Slim guide posts stand in the open tops of thicker ones and can be lifted out for transport. Design the collar that sets a slim post's height and covers the gap around it.

The thick post is 70 mm square tube with 4 mm walls, cut off square. The slim post is 40 mm square, but the tube may be 0.5 mm over size. Its centre lies 9 mm from the thick post's centre, toward the stack, and it continues about 290 mm down inside. Other parts in there keep it upright, so the collar carries only its weight, about 10 kg.

A fixed rib, 12 mm wide and centred on the post, comes from the stack side. It reaches 4.5 mm in past the thick post's face, just above its top. The collar must lift out past it.

Forty a year, for five plants.

A flat collar welded around the slim post can simply sit on the thick post's end. I cut it by laser from 8 mm S235, 70 mm square with 8 mm corners, so it matches the tube below.

The opening is a slot, open toward the stack, and not a closed hole. A closed collar would have a strip only about 5 mm wide in front of the slim post, exactly where the fixed rib comes in. With the slot open, the rib stands inside it and the collar lifts straight out. The slim post can also be laid in from the front for welding and needs no threading through. The price is that the collar covers the gap on three sides only: in front, a slit about 2 mm wide stays open between the slim post and the thick post's wall. There the collar misses the brief, and the rib leaves no room for a strip of this plate. So the slit must be filled with a bead of elastic sealant once the slim post stands, and the bead cut with a knife before the post is lifted out.

The slot is 41.5 mm wide, so a tube at 40.5 mm still has 0.5 mm each side. Its closed end lies 11 mm behind the collar's centre. The tube's back rests there and takes up the 9 mm offset by itself.

CAD program (build123d, mm):

```python
"""Post cap."""

from build123d import *

TUBE, TUBE_WALL = 70, 4
POLE, POLE_WALL = 40, 3
POLE_INSET = 9  # from the thick post's centre toward the stack
POLE_PLATE_T, POLE_PLAY = 8, 0.75  # a side, for tube to EN 10219, which may be 0.5 over


def pole_collar(size, corner):
    """Its mouth opens toward -y, the stack; the guide post is laid in from there."""
    with BuildSketch() as collar:
        RectangleRounded(size, size, corner)
        with Locations((0, POLE / 2 - POLE_INSET)):
            RectangleRounded(POLE + 2 * POLE_PLAY, size, POLE_WALL, align=(Align.CENTER, Align.MAX), mode=Mode.SUBTRACT)
    return collar.sketch


with BuildPart() as cap:
    with BuildSketch():
        add(pole_collar(TUBE, 2 * TUBE_WALL))
    extrude(amount=POLE_PLATE_T)

result = cap.part
```
